- Job: closes the clamp frame of a drill holder and takes the clamp screw's thrust.
- Datum: clamp screw axis, on the plane of the strap ends.
- Straps: two, each with an end face 9 x 18 mm, the 9 mm lying along the line between them. Their centres are 25.5 mm either side of the axis, with an M4 thread 10 mm deep in each.
- Clamp screw: M10 x 1.5, turned by a handle of 46 mm reach.
- Load: 100 N of hand force on the handle, so 4.6 N m and about 2.3 kN of thrust pushing the bridge off the straps.
- The drill needs all the room on the strap side; the handle turns on the outside.
- Environment: abrasive dust, oily hands.
- Quantity: 300 a year.

This is a short beam loaded in the middle. I mill it from C45 bar, 60 x 18 x 12 mm, flush with the straps, and blacken it.

The weak section is at the M10 thread, where 8 mm of the width remains. The moment is 2,300 N x 51 mm / 4 = 29 N m. Over 8 x 12² / 6 = 192 mm³ that gives about 150 MPa, which C45 carries. The 12 mm thickness also gives the screw 1.2 diameters of thread.

Each M4 screw pulls 1,150 N, or about 130 MPa on its 8.8 mm² core. Their heads are sunk 4.4 mm. A recess for an M5 head, 9.5 mm across, would break through the end of the bar. Even the M4 recess leaves only 0.8 mm there, but that rim carries no load.

The model, in CadQuery:

```python
"""Bridge."""

import cadquery as cq

CLEARANCE = {3: 3.4, 4: 4.5, 5: 5.5, 6: 6.6, 8: 9, 10: 10.2, 12: 13}
COUNTERBORE = {4: 7.4, 5: 9.5, 6: 11, 8: 15, 10: 17}
STRAP_W = 18
STRAP_T = 9
STRAP_Z = 21
BRIDGE_T = 12
CLAMP_D = 10


def cap_hole(wp, d, seat, depth=None):
    """Cuts the hole for a cap screw whose head lies seat deep."""
    return wp.cboreHole(CLEARANCE[d], COUNTERBORE[d], seat, depth)


BRIDGE_SCREWS, BRIDGE_SEAT = [(s * (STRAP_Z + STRAP_T / 2), 0) for s in (-1, 1)], 4.4

bridge = (
    cq.Workplane("XY")
    .box(2 * (STRAP_Z + STRAP_T), STRAP_W, BRIDGE_T, centered=(True, True, False))
    .faces(">Z")
    .workplane(origin=(0, 0, BRIDGE_T))
    .hole(CLAMP_D)
)

result = cap_hole(bridge.pushPoints(BRIDGE_SCREWS), 4, BRIDGE_SEAT)
```
